This is the outer side wall of a hollow welding boom 3,830 mm long, 60 a year, and it carries equipment as well as closing the box. Measured from the boom's rear end and mid-height, it covers the edges of top and bottom plates 6.35 mm thick, 200 mm over their outer faces, and takes four 38 mm bosses at 66 and 586 mm, 65 mm above and below the middle, from which a 200 kg flux cabinet hangs with its weight 260 mm out from the wall. Pipe supports sit on it at 1,360 and 3,290 mm, and a shelf for a small controller is held at 1,655 and 1,925 mm, 42 mm up, and at 1,790 mm, 86 mm up.

The cabinet sets the hardest local load: 200 × 9.81 × 260/130 = 3.9 kN of pull, shared by the two upper bosses. They lie only about 30 mm from the top plate, so the wall passes about 2 kN at each into that plate over a short distance.

I make the wall from 6.35 mm S235, the same thickness as the plates it joins, so one weld setting suits both long seams. It is a plain rectangle of 3,830 × 200 mm cut from plate. It overlaps the edges of the top and bottom plates, so both long welds lie outside.

The shelf needs only three M6 threads, and the wall gives each a full diameter of engagement. Bosses and pipe supports are welded on the face. That leaves no holes there for flux dust to enter.

The part in FreeCAD (millimetres):

```python
"""Boom front. x = 0 lies 1,700 mm forward of the boom's rear end, y = 0 at mid-height and z = 0 on the wall's inner face."""

import FreeCAD as App
import Part
from FreeCAD import Vector

SADDLE_Z = 1264
BOOM_REAR = -1700
BOOM_TIP = 2130
BOOM_H = 200
BOOM_WALL = 6.35
SHELF_X = 90
SHELF_Z = SADDLE_Z + 4
SHELF_SCREWS = [(-135, 38), (0, 82), (135, 38)]


def block(x0, x1, y0, y1, z0, z1):
    return Part.makeBox(x1 - x0, y1 - y0, z1 - z0, Vector(x0, y0, z0))


def holes(d, *points):
    return [Part.makeCylinder(d / 2, BOOM_WALL + 2, Vector(x, y, -1)) for x, y in points]


p = block(BOOM_REAR, BOOM_TIP, -BOOM_H / 2, BOOM_H / 2, 0, BOOM_WALL)
p = p.cut(holes(6, *[(SHELF_X + x, SHELF_Z + z - SADDLE_Z) for x, z in SHELF_SCREWS]))

result = p
Part.show(result)
```
